- Bracket at the foot of an oven door: it carries the door's weight and, with a second one at the top, stops the open door at 180°.
- Datum: the hinge axis where it meets the door's underside.
- Cabinet front: 18 mm behind the axis. It is flat to 14.6 mm outboard, where its edge begins to round; the cabinet's side lies at 17 mm. A 3 mm steel plate backs it from 13.5 mm outboard to 74.5 mm inboard, and from 17 mm below to 39 mm above.
- Door: its outer face is 8 mm in front of the axis, its back edge 7 mm short of the cabinet. It stands on a 1 mm washer.
- Hinge pin: M6 thread, screwed in from below. The middle of the door's bush lies 4.2 mm above the datum.
- Stop: a rubber buffer, 20 mm across and 7 high, with an M6 stud; the open door's face lies on it.
- Free room: 42 mm outboard, and 42 mm above the door's underside.
- Load: 100 N on the handle, 421 mm from the axis, against the stop; the two brackets share it. The door weighs about 8.5 kg, all of it on this bracket.
- The door's height needs about 1 mm of adjustment each way.
- 600 a year, painted white.

The stop load sizes this bracket. With the buffer 25 mm outboard of the axis, 100 N at the handle becomes 1,684 N on two buffers, and each pin is pulled away from the cabinet with about 790 N. A shorter arm would raise both.

I use 3 mm S235, laser cut, folded once and powder coated. A tongue 24 mm wide carries the pin, and a leg 95 mm wide lies on the cabinet. The tongue is one of the two weakest places, because the bush pulls on the pin 6.7 mm above the tongue's middle: 790 N × 6.7 mm over a 24 x 3 section, plus the pull itself, gives about 158 MPa. The door's weight bends the tongue the same way: 83 N × 12 mm, from the axis to the fold, adds 28 MPa. That makes about 186 MPa, against 235 at yield. The other is the ear, which the buffer bends over the cabinet's edge: 842 N × 10.4 mm over 36 x 3 mm is about 160 MPa.

The leg's ear reaches 37 mm outboard to hold the buffer. Both M5 screws go inboard, at 13 and 48 mm, where the backing plate is. Their slots are upright and 8 mm long, which gives a 5 mm screw 1.5 mm each way. Upward, the leg's top reaches the end of its free room after 1 mm, which is just enough. The 3 mm leg leaves 4 mm behind the door for low screw heads.

The part in OpenSCAD (millimetres):

```openscad
// Lower hinge.

$fn = 96;

DOOR_X = -26;
PIVOT_INSET = 8;
PIVOT_X = DOOR_X + PIVOT_INSET;
HINGE_T = 3;
HINGE_W = 24;
PIN_THREAD = 6;
CLOSE_HOLE = 5.5;  // for an M5 screw
HINGE_LEG_W = 66;
HINGE_LEG_H = 45;
HINGE_SLOT = 8;
HINGE_SCREW_DROP = 17.5;
HINGE_SCREW_YS = [-48, -13];
BUFFER_STUD = 6;
BUFFER_AT = [25, -21];
HINGE_EAR = 37;
HINGE_EAR_R = 10;

back = -PIVOT_X;
y1 = PIVOT_INSET;
eps = 0.01;

function arc(c, r, a0, a1, n = 24) =
    [for (i = [0:n]) let (a = a0 + (a1 - a0) * i / n) c + r * [cos(a), sin(a)]];

// Extrudes a y-z profile along x, from x on.
module at_x(x, h) {
    translate([x, 0, 0]) rotate([90, 0, 90]) linear_extrude(h) children();
}

// Section of the sheet with a square fold of inside radius t, in x and z.
module folded(t) {
    c = [back - 2 * t, -2 * t];
    polygon(concat(
        [[back, -HINGE_LEG_H]],
        arc(c, 2 * t, 0, 90),
        [[-PIVOT_INSET, 0], [-PIVOT_INSET, -t]],
        arc(c, t, 90, 0),
        [[back - t, -HINGE_LEG_H]]
    ));
}

// Plan of the folded piece, with the corners of its free end rounded.
module plan(r) {
    hull() {
        for (y = [y1 - HINGE_W + r, y1 - r])
            translate([-PIVOT_INSET + r, y]) circle(r);
        translate([0, y1 - HINGE_W]) square([back + 1, HINGE_W]);
    }
}

// Leg against the cabinet, with the buffer's ear, in y and z.
module leg() {
    top = -3 * HINGE_T;
    hull() {
        translate([y1 - HINGE_LEG_W, -HINGE_LEG_H])
            square([HINGE_LEG_W, HINGE_LEG_H + top]);
        for (z = [-HINGE_LEG_H + HINGE_EAR_R, top - HINGE_EAR_R])
            translate([HINGE_EAR - HINGE_EAR_R, z]) circle(HINGE_EAR_R);
    }
}

module slot(length, width) {
    hull()
        for (s = [-1, 1])
            translate([0, s * (length - width) / 2]) circle(d = width);
}

// Bracket on the cabinet's front, about the pin's axis. Its slots set the door's height, and its ear carries the buffer.
// Drawn as the upper one, leg down; the last line turns it over. x points to the cabinet and y outboard.
// z = 0 is the tongue's outer face: on the lower bracket its underside, 4 mm below the door's underside.
module upper_hinge() {
    difference() {
        union() {
            intersection() {
                translate([0, y1 + 1, 0]) rotate([90, 0, 0])
                    linear_extrude(HINGE_W + 2) folded(HINGE_T);
                translate([0, 0, -HINGE_LEG_H - 1])
                    linear_extrude(HINGE_LEG_H + 2) plan(3);
            }
            at_x(back - HINGE_T, HINGE_T) leg();
        }
        at_x(back - HINGE_T - eps, HINGE_T + 2 * eps) {
            translate(BUFFER_AT) circle(d = BUFFER_STUD);
            for (y = HINGE_SCREW_YS)
                translate([y, -HINGE_SCREW_DROP]) slot(HINGE_SLOT, CLOSE_HOLE);
        }
        translate([0, 0, -HINGE_T - eps])
            cylinder(d = PIN_THREAD, h = HINGE_T + 2 * eps);
    }
}

mirror([0, 0, 1]) upper_hinge();
```
